The screw that holds a toy quadcopter's propeller sits at the bottom of a well, and this piece covers it. Take the floor of the round recess at the hub's top as z = 0. The recess is 5.2 mm across and 0.75 mm deep. From its middle the well goes down 5.75 mm, 3.12 mm in diameter, with a groove 3.46 mm across at z = -0.75. The screw's head fills the well up to z = -4.6. Two notches, 1.8 mm wide and 0.5 mm deep, run outward from 1.9 mm off the axis. The cover carries only its own weight while the hub spins at up to 5,900 rpm, but it must stay in, and come out by fingernail whenever a propeller is changed. Make 400,000 a year.

Since it holds only itself, a push fit will do, and no thread or glue is needed. Polypropylene is springy enough to go in and out many times.

The stem is 3.2 mm across, 0.08 mm tighter than the well, and 1.35 mm long, so it stays far above the screw's head. Its end is tapered to find the hole. A ring 0.08 mm proud has to squeeze past the well's wall and then relaxes into the groove; that click keeps the cap in when the hub shakes.

The head is 5 mm across, which leaves 0.1 mm round it in the recess. Its rim reaches 0.6 mm over each notch, enough for a nail to lift. The top rises 0.5 mm to a low cone.

It is injection moulded and parted under the head. The ring is so low that it can be stripped from the mould without a slide.

The part in CadQuery (millimetres):

```python
"""Propeller cap."""

import cadquery as cq

CAP_R, CAP_T, CAP_RISE = 2.5, 0.75, 0.5
CAP_STEM, CAP_STEM_L, CAP_RING, CAP_RING_AT = 3.2, 1.35, 0.08, 0.75  # the cap plugs the well of the propeller's screw

r = CAP_STEM / 2

# Radius and height of the ring on the cap's stem, from below
cap_ring = [(r, -CAP_RING_AT - 0.3), (r + CAP_RING, -CAP_RING_AT), (r, 0.25 - CAP_RING_AT)]

cap = (
    cq.Workplane("XZ")
    .polyline([
        (0, -CAP_STEM_L),
        (r - 0.2, -CAP_STEM_L),
        *cap_ring,
        (r, 0),
        (CAP_R, 0),
        (CAP_R - 0.05, CAP_T),
        (0.4, CAP_T + CAP_RISE),
        (0, CAP_T + CAP_RISE),
    ])
    .close()
    .revolve(360, (0, 0), (0, 1))
)

result = cap
```
